Stones get in between our sweeper's right tyre and the side plate it is mounted on. I need something fixed ahead of the wheel that keeps them out.

Measure x forward from the axle, y outward from the plate's outer face, z up from the floor. The tyre has a radius of 70, its axle is at z = 70 and its inner face at y = 29.5. The plate is 2.5 mm steel with its lower edge at z = 52, and you may cut it. The axle's mounting block reaches forward to x = 25. A sensor bracket crosses at z = 76. A side brush sweeps in from the front: its bristles reach back to about x = 107, and at x = 150 they stand up to z = 27.

Stay 12 mm off the floor, for door sills. Speed is 0.5 m/s; take 50 N sideways at z = 35 from a stone. Dry indoor floors, 500 a year.

The gap to close is 29.5 mm wide, so the guard is an angle: a shelf out from the plate at z = 68 and an upright that hangs from it beside the tyre. The upright's outer face is at y = 23.5, which leaves 6 mm to the tyre.

It is 1.5 mm mild steel, laser cut with one bend and welded to the plate. A 20 mm tab through the plate places it. At 50 N the bend sees 50 × 33 = 1,650 N mm on a section 56 mm long, about 79 MPa, well under the steel's 235. At the front point the same push makes about 200 MPa, still below yield.

The upright runs from x = 40, clear of the axle block, and its lower edge is 16 mm off the floor. In front it narrows to a point at x = 150. The lower edge rises to z = 35 there, because at 16 it would stand in the bristles. Three 3.4 mm holes lie in an upright row at x = 88. Nothing is screwed to them, so they can be left out.

CAD program (OpenSCAD, mm):

```openscad
// Right guard. x and z are the brief's, but y runs to the left from the machine's middle: the plate's outer face is y = -246.5, and outward is -y.

$fn = 96;
eps = 0.01;

LIGHT_GAUGE = 1.5;
GAUGE = 2.5;
CLEAR_3 = 3.4;  // clearance hole
TAB = 20;
CHEEK_Y = 244;
CHEEK_OUT = CHEEK_Y + GAUGE;
GUARD_Y = 270;
GUARD_Z = 68;
GUARD_X = [40, 96];
GUARD_HOLES = [for (z = [22, 33, 44]) [88, z]];
TUNNEL_Z = 16;

function unit(v) = v / norm(v);

// The points of the arc that rounds corner p, between its neighbours.
function corner_arc(before, p, after, r) =
    let (
        a = unit(before - p),
        b = unit(after - p),
        half = acos(a * b) / 2,
        centre = p + unit(a + b) * r / sin(half),
        start = p + a * r / tan(half) - centre,
        from = atan2(start[1], start[0]),
        turn = (180 - 2 * half) * sign(cross(-a, b)),
        steps = max(2, ceil($fn * abs(turn) / 360))
    )
    [for (i = [0:steps]) centre + r * [cos(from + turn * i / steps), sin(from + turn * i / steps)]];

// A polygon with a radius for each corner.
module rounded(corners, radii) {
    n = len(corners);
    polygon([
        for (k = [0:n - 1])
            each (radii[k] == 0
                ? [corners[k]]
                : corner_arc(corners[(k + n - 1) % n], corners[k], corners[(k + 1) % n], radii[k]))
    ]);
}

// The section of the folded sheet, in y and z; the inside radius is one thickness.
module folded(t) {
    top = GUARD_Z + t / 2;
    rounded(
        [[-CHEEK_OUT, top], [-GUARD_Y, top], [-GUARD_Y, 0],
         [-GUARD_Y + t, 0], [-GUARD_Y + t, top - t], [-CHEEK_OUT, top - t]],
        [0, 2 * t, 0, 0, t, 0]
    );
}

// The guard's outline from the side, in x and z.
module outline() {
    x0 = GUARD_X[0];
    x1 = GUARD_X[1];
    difference() {
        rounded(
            [[x0, 80], [x0, TUNNEL_Z], [x1, TUNNEL_Z], [102, 20], [150, 35], [x1, 54], [x1, 80]],
            [0, 4, 3, 3, 1.5, 3, 0]
        );
        for (p = GUARD_HOLES)
            translate(p) circle(d = CLEAR_3);
    }
}

// The wedge ahead of the wheel, which turns stones away from the tyre.
module side_guard() {
    intersection() {
        rotate([90, 0, 90]) linear_extrude(200) folded(LIGHT_GAUGE);
        rotate([90, 0, 0]) linear_extrude(300) outline();
    }
    translate([GUARD_X[0] + TAB / 2, -CHEEK_OUT - eps, GUARD_Z - LIGHT_GAUGE / 2])
        cube([TAB, GAUGE + eps, LIGHT_GAUGE]);
}

side_guard();
```
